On one side of a robot's wrist, a coil of cables winds and unwinds round the tilt axis. This part covers it. 300 a year. Sizes in mm, from that axis and the joint face:

- Joint: radius 100 outside and 86 inside, narrowing backward to 89 and 78 either side of centre; back edge 249 behind, 10 wide there.
- The housing has M5 threads, 14 deep: four at radius 94, at ±30° and ±90° from straight ahead; two at 110 behind, ±94; two at 220 behind, ±86.5.
- Keep free for the coil: 25 high within a radius of 70.
- The wrist works close to walls and must not catch on them: nothing over 50 high, no projecting screws.
- The arm, to which the housing is bolted, begins 250 behind and rises about 40 above the joint there.
- The same raw piece must also serve the opposite side, which needs solid metal under the roof on the centre line at 0, 105 and 228 behind, and at 160 behind, 20 off centre.

A smooth hollow shell that must serve two sides suits a casting, and at this number sand casting in A356 pays. It is cast crown down, with a core for the inside.

The roof is crowned and 43 mm high at most, with 6 mm of metal, so the coil has its 25 mm and more. The upper edge is rounded by 32 mm, and the shell falls away to the back, so it slides off a wall. Its back end is cut off nearly square, 40 mm high and about level with the arm behind it. Its sides lean by 2°, which lets the pattern out of the sand.

The wall is as wide as the joint, 14 mm round the nose, because the screws go down through it. Their heads sit in 10 mm wells, 10 mm above the joint, or 6 mm at the two rear ones where the shell is lower. On the outer side the rounded edge cuts into the wells: if they ended at 17 and 12 mm, the heads would stand out there by nearly 2 mm. At 10 and 6 mm the heads lie about half a millimetre inside the rounded edge. The M5 screws are 20 and 16 mm long, and reach about 10 mm into the housing's threads. The thin lips that this leaves outside the wells are filed off.

Four bosses hang under the roof for the opposite side's use and stay undrilled here. The joint face is cast 4 mm proud and milled flat.

The part in build123d (millimetres):

```python
"""Wrist cable cover."""

import functools
import math
from collections import namedtuple
from build123d import *

WAYS = {"+X": (1, 0, 0), "-X": (-1, 0, 0), "+Y": (0, 1, 0), "-Y": (0, -1, 0), "+Z": (0, 0, 1), "-Z": (0, 0, -1)}
PITCH = {3: 0.5, 4: 0.7, 5: 0.8, 6: 1, 8: 1.25, 10: 1.5, 12: 1.75, 16: 2, 20: 2.5, 24: 3, 36: 2}
CLEARANCE = {3: 3.4, 4: 4.5, 5: 5.5, 6: 6.6, 8: 9, 10: 11, 12: 13.5, 16: 17.5, 20: 22, 24: 26}
CAP_HEAD = {3: 5.5, 4: 7, 5: 8.5, 6: 10, 8: 13, 10: 16, 12: 18, 16: 24, 20: 30}
STOCK = 4
LEAD_IN = 0.5
Cut = namedtuple("Cut", "kind way top floor spots size core fine_pitch", defaults=(0, 0))


class Teeth(namedtuple("Teeth", "module count shift start end thin", defaults=(None,))):
    @property
    def tip(self):
        return self.module * (self.count + 2 + 2 * self.shift)


class Screws(namedtuple("Screws", "way seat face spots m length")):
    """A set of cap screws: the heads bear at `seat`, the thread starts at `face`."""

    def holes(self, top=None, floor=None):
        return Cut("drill", self.way, self.seat if top is None else top, self.face if floor is None else floor, self.spots, CLEARANCE[self.m])

    def sinks(self, top):
        return Cut("bore", self.way, top, self.seat, self.spots, math.floor(CAP_HEAD[self.m] + 2))

    def threads(self, through=None):
        if through is not None:
            return Cut("tap through", self.way, self.face, through, self.spots, self.m)
        return Cut("tap", self.way, self.face, self.seat - sum(WAYS[self.way]) * (self.length + 2 * PITCH[self.m]), self.spots, self.m)


def polar(r, angle, centre=(0, 0)):
    return (centre[0] + r * math.cos(math.radians(angle)), centre[1] + r * math.sin(math.radians(angle)))


def corners(a, b, centre=(0, 0)):
    return [(centre[0] + i * a / 2, centre[1] + j * b / 2) for i, j in ((-1, -1), (1, -1), (1, 1), (-1, 1))]


def row(count, pitch, middle=0):
    return [middle + pitch * (k - (count - 1) / 2) for k in range(count)]


CENTRE = [(0, 0)]
BACKLASH, MESH_PLAY = 0.025, 0.03
SET_IN = (2 * BACKLASH - MESH_PLAY) / (2 * math.tan(math.radians(20)))
WRIST_BACK = -250
WRIST_WAIST = 11
FLANK_X = -105
TILT_GEAR_TEETH, CLUSTER_TEETH = Teeth(3, 54, -0.3, 23, 49), Teeth(3, 16, 0.3, 0, 28)
HUB_X = SET_IN - CLUSTER_TEETH.module * (CLUSTER_TEETH.count + TILT_GEAR_TEETH.count) / 2
HUB_THROW = 0.2
COVER_SPOTS = [*[polar(94, a) for a in (-90, -30, 30, 90)], *[(x, s * z) for x, z in ((-110, 94), (-220, 86.5)) for s in (-1, 1)]]
COVER_R, COVER_HIGH, COVER_LEAN = 100, 43, math.tan(math.radians(2))
COVER_OUTSIDE, COVER_INSIDE = ((COVER_R, 34, COVER_HIGH, 32), (COVER_R - WRIST_WAIST, 18, 40, 32)), ((86, 29, 37, 12), (75, 15, 34, 20))
# The heads lie inside the rounded edge. The thin lips left outside their wells are filed off.
COVER_SCREWS = [Screws("+Z", 10, 0, COVER_SPOTS[:-2], 5, 20), Screws("+Z", 6, 0, COVER_SPOTS[-2:], 5, 16)]
COVER_CUTS = [Cut("face", "-Z", -STOCK, 0, [(-80, 0)], (400, 240)), *[cut for screws in COVER_SCREWS for cut in (screws.sinks(34), screws.holes())]]
WRIST_PLUG, HUB_SPOT, BOSS_FACE, SEAL_FACE = (-160, 20), (HUB_X, HUB_THROW), 30, 40
TWIN_CLIP = (22, 36, 17)
TWIN_SCREW = Screws("+Z", TWIN_CLIP[2], 0, CENTRE, 5, 25)
TWIN_SCREWS = {name: TWIN_SCREW._replace(seat=level + TWIN_CLIP[2], face=level, spots=[(x, 0)]) for name, x, level in (("wrist", -228, 38), ("pivot", 0, 41))}


def point(way, level, spot=(0, 0)):
    k = "XYZ".index(way[-1])
    return Vector(*spot[:k], level, *spot[k:2])


def along(way, level, spot=(0, 0), turn=0):
    """The place at that level and spot whose z points along `way`."""
    return Plane(point(way, level, spot), x_dir=(0, 1, 0) if way[1] == "X" else (1, 0, 0), z_dir=WAYS[way]).location * Rot(0, 0, turn)


def belt_arcs(circles, inset=0):
    """Start, middle and end of the belt's arc on each circle."""
    normals = [math.degrees(math.atan2(b[1] - a[1], b[0] - a[0]) - math.acos((a[2] - b[2]) / math.dist(a[:2], b[:2]))) for a, b in zip(circles, [*circles[1:], circles[0]])]
    arcs = []
    for k, (u, v, r) in enumerate(circles):
        swept = (normals[k] - normals[k - 1]) % 360 - (360 if r < 0 else 0)
        arcs.append([polar(r - inset, normals[k - 1] + swept * f, (u, v)) for f in (0, 0.5, 1)])
    return arcs


def belt(circles, axis="Z", level=0, inset=0):
    if len(circles) == 1:
        return Wire.make_circle(circles[0][2] - inset, Plane(along("+" + axis, level, circles[0])))
    arcs = [[point(axis, level, p) for p in arc] for arc in belt_arcs(circles, inset)]
    return Wire([edge for arc, after in zip(arcs, [*arcs[1:], arcs[0]]) for edge in (Edge.make_three_point_arc(*arc), Edge.make_line(arc[2], after[0]))])


def prism(circles, axis, start, end, inset=0):
    return Solid.extrude(Face(belt(circles, axis, start, inset)), point(axis, end - start))


def wedge(points, axis, start, end):
    return Solid.extrude(Face(Wire.make_polygon([point(axis, start, p) for p in points])), point(axis, end - start))


def rod(d, axis, start, end, spot=(0, 0)):
    return prism([(*spot, d / 2)], axis, start, end)


def spun(points, place=Location()):
    """A profile of (radius, height, corner radius if any), revolved about z."""
    with BuildPart() as solid:
        with BuildSketch(Plane.XZ) as profile:
            Polygon(*[p[:2] for p in points], align=None)
            for p in points:
                if len(p) == 3:
                    fillet(profile.vertices().sort_by_distance((*p[:2], 0))[0], p[2])
        revolve(axis=Axis.Z)
    return solid.part.solid().moved(place)


def cutter(cut):
    """What one machined feature takes away, from z = 0 down."""
    depth = abs(cut.top - cut.floor)
    if cut.kind == "face":
        return wedge(corners(*cut.size), "Z", 1, -depth)
    if cut.kind == "slot":
        u, v, r = cut.size
        with BuildSketch() as slot:
            if 2 * r < min(u, v):
                RectangleRounded(u, v, r)
            else:
                SlotOverall(max(u, v), 2 * r, rotation=90 * (v > u))
        return Solid.extrude(slot.face(), (0, 0, -depth))
    if cut.kind == "trough":
        return rod(min(cut.size), "XY"[cut.size[1] > cut.size[0]], *row(2, max(cut.size)))
    r = cut.size / 2
    if cut.kind == "tap":
        pilot, deeper = r - PITCH[cut.size] / 2, depth + 2 * PITCH[cut.size]
        return spun([(0, 0), (r, 0), (r, -depth), (pilot, -depth), (pilot, -deeper), (0, -deeper)])
    if cut.kind == "seat":
        return spun([(0, 0), (r + LEAD_IN, 0), (r, -LEAD_IN), (r, -depth), (0, -depth)])
    if cut.kind == "spigot":
        return spun([(cut.core / 2 - LEAD_IN, 0), (r, 0), (r, -depth), (cut.core / 2, -depth), (cut.core / 2, -LEAD_IN)])
    return rod(cut.size, "Z", 0, -depth)


def machine(cuts, frame=Location()):
    """Takes the machined features out of the part that is being built."""
    for cut in cuts:
        tool = cutter(cut)
        add([tool.moved(frame * along(cut.way, cut.top, spot, 0 if cut.kind in ("face", "slot", "trough") else 17)) for spot in cut.spots], mode=Mode.SUBTRACT)


def cover_section(x, half, eaves, crown, edge):
    corner = (half - eaves * COVER_LEAN, eaves)
    with BuildSketch(Plane.YZ.offset(x)) as section:
        with BuildLine():
            Polyline(corner, (half + STOCK * COVER_LEAN, -STOCK), (-half - STOCK * COVER_LEAN, -STOCK), (-corner[0], eaves))
            ThreePointArc(corner, (0, crown), (-corner[0], eaves))
        make_face()
        fillet(section.vertices().group_by(Axis.Y)[-1], edge)
    return section.sketch.face()


def cover_shape(sections, back):
    """Round over the tilt axis, straight behind it, and falling away to the back."""
    tail = [cover_section(FLANK_X + f * (WRIST_BACK - FLANK_X), *[a + f * f * (b - a) for a, b in zip(*sections)]) for f in (0, 0.5, 1)]
    nose = cover_section(0, *sections[0]).split(Plane.XZ)
    with BuildPart() as shape:
        loft(tail)
        extrude(tail[0], amount=-FLANK_X, dir=(1, 0, 0))
        revolve(nose, Axis.Z, 180)
        split(bisect_by=Plane((back, 0, 0), z_dir=(1, 0, -COVER_LEAN)))
    return shape.part


@functools.cache
def cover_skin():
    return cover_shape(COVER_OUTSIDE, WRIST_BACK + 1)


@functools.cache
def cover_rooms():
    with BuildPart() as room:
        add(cover_shape(COVER_INSIDE, WRIST_BACK + 11))
        for spot, r, foot in ((HUB_SPOT, 18, BOSS_FACE - 2.5), (WRIST_PLUG, 11, BOSS_FACE - 2.5), *[(screws.spots[0], 12, screws.face - 15) for screws in TWIN_SCREWS.values()]):
            add(spun([(0, foot), (r, foot), (r + 3, SEAL_FACE - 2), (0, SEAL_FACE - 2)], Pos(*spot)), mode=Mode.SUBTRACT)
    return [room.part]


skin = cover_skin()
rooms = cover_rooms()
cuts = COVER_CUTS

with BuildPart() as piece:
    add(skin)
    for room in rooms:
        add(room, mode=Mode.SUBTRACT)
    machine(cuts)

result = piece.part
```
